When a level roasting drum runs backwards, four vanes must carry the nuts up its cone and out over the lip. Measured along the axis from the lip's outer face, the cone's inside grows from 116 mm radius at 3 mm to 227 mm at 125 mm, then runs straight. Mixing blades on the wall begin at 141 mm. A fixed filling spout reaches 5 mm inside the lip, within 77 mm of the axis, and fingers must not be trapped against it. The vanes live at up to 300 °C among food, in a drum of magnetic stainless steel heated by induction, and one may catch the whole 15 kg batch. That makes 800 a year.

The vane has to act as a piece of screw, yet stay cheap at 800 a year. A flat plate set at 58° to the drum's axis does both: it is laser cut from 3 mm 430 stainless, the drum's own kind of steel, then deburred and passivated.

It runs from 8 to 150 mm behind the lip's face. The far end overlaps the blades by 9 mm, so no nuts lie between them. The outer edge is a chain of five arcs that follows cone and shell with 0.2 mm left for the weld.

Measured in its own plane, the vane is 100 mm high at the deep end, where it gathers the batch, and only 16 mm at the lip. There it passes the spout with more than 25 mm to spare.

With all 15 kg on one vane at 50 mm height, the root sees 147 × 50 / (268 × 3² / 6) = 18 MPa.

The model, in OpenSCAD:

```openscad
/*
Flight.

The origin lies on the drum's axis, 55 mm behind the lip's outer face; x runs along the plate to its deep end, y out from the axis.
CONE_X, SHELL_X, FLIGHT_X and FLIGHT_ENDS count along the axis from a point 45 mm in front of that face.
*/

$fn = 96; // steps in each arc of the outline

PLATE = 3;
WELD_GAP = 0.2;
DRUM_D = 460;
LIP_R = 108;
CONE_X = 45;
SHELL_X = 185;
DRUM_R = DRUM_D / 2 - PLATE;
LIP = [[LIP_R, PLATE], [LIP_R + 8, PLATE]];
CONE = [each LIP, [DRUM_R, SHELL_X - CONE_X - 15], [DRUM_R, SHELL_X - CONE_X]];
FLIGHT_X = 100;
FLIGHT_ENDS = [53, 195];
FLIGHT_SLANT = 58;
FLIGHT_H = [16, 100]; // low at the lip, where they pass a finger's width from the spout

r0 = CONE[1][0];
z0 = CONE[1][1];
r1 = CONE[2][0];
z1 = CONE[2][1];
start = FLIGHT_ENDS[0];
knee = CONE_X + z1 + PLATE;
stations = [
    for (n = [0:4]) start + (knee - start) * n / 4 - FLIGHT_X,
    FLIGHT_ENDS[1] - FLIGHT_X
];

function radius(a) = min(r1, r0 + (r1 - r0) * (FLIGHT_X - CONE_X + a - z0) / (z1 - z0));

// Points of the arc from p through q to r, which spans less than a half circle.
function arc(p, q, r) =
    let (
        u = q - p,
        v = r - p,
        uu = u * u,
        vv = v * v,
        centre = p + [v[1] * uu - u[1] * vv, u[0] * vv - v[0] * uu] / (2 * cross(u, v)),
        from = p - centre,
        to = r - centre,
        first = atan2(from[1], from[0]),
        sweep = atan2(cross(from, to), from * to)
    )
    [for (i = [0:$fn])
        let (t = first + sweep * i / $fn)
        centre + norm(from) * [cos(t), sin(t)]];

// Flat vane that stands aslant on the drum's wall; radius(a) is the wall's, a along the axis; heights are at its ends.
module vane(stations, slant, heights) {
    c = cos(slant);
    s = sin(slant);
    last = len(stations) - 1;
    ends = [stations[0], stations[last]];

    function edge(a, drop = 0) =
        let (wall = min([for (w = [-PLATE / 2, PLATE / 2])
            sqrt(pow(radius(a - w * s), 2) - pow(a / c * s + w * c, 2))]))
        [a / c, wall - WELD_GAP - drop];

    // each arc along the wall leaves its end point to the next
    wall_edge = [
        for (k = [0:last - 1])
            let (
                a = stations[k],
                b = stations[k + 1],
                points = arc(edge(a), edge((a + b) / 2), edge(b))
            )
            for (i = [0:$fn - 1]) points[i],
        edge(ends[1])
    ];
    free_edge = arc(
        edge(ends[1], heights[1]),
        edge((ends[0] + ends[1]) / 2, (heights[0] + heights[1]) / 2),
        edge(ends[0], heights[0])
    );

    linear_extrude(height = PLATE, center = true)
        polygon(concat(wall_edge, free_edge));
}

vane(stations, FLIGHT_SLANT, FLIGHT_H);
```
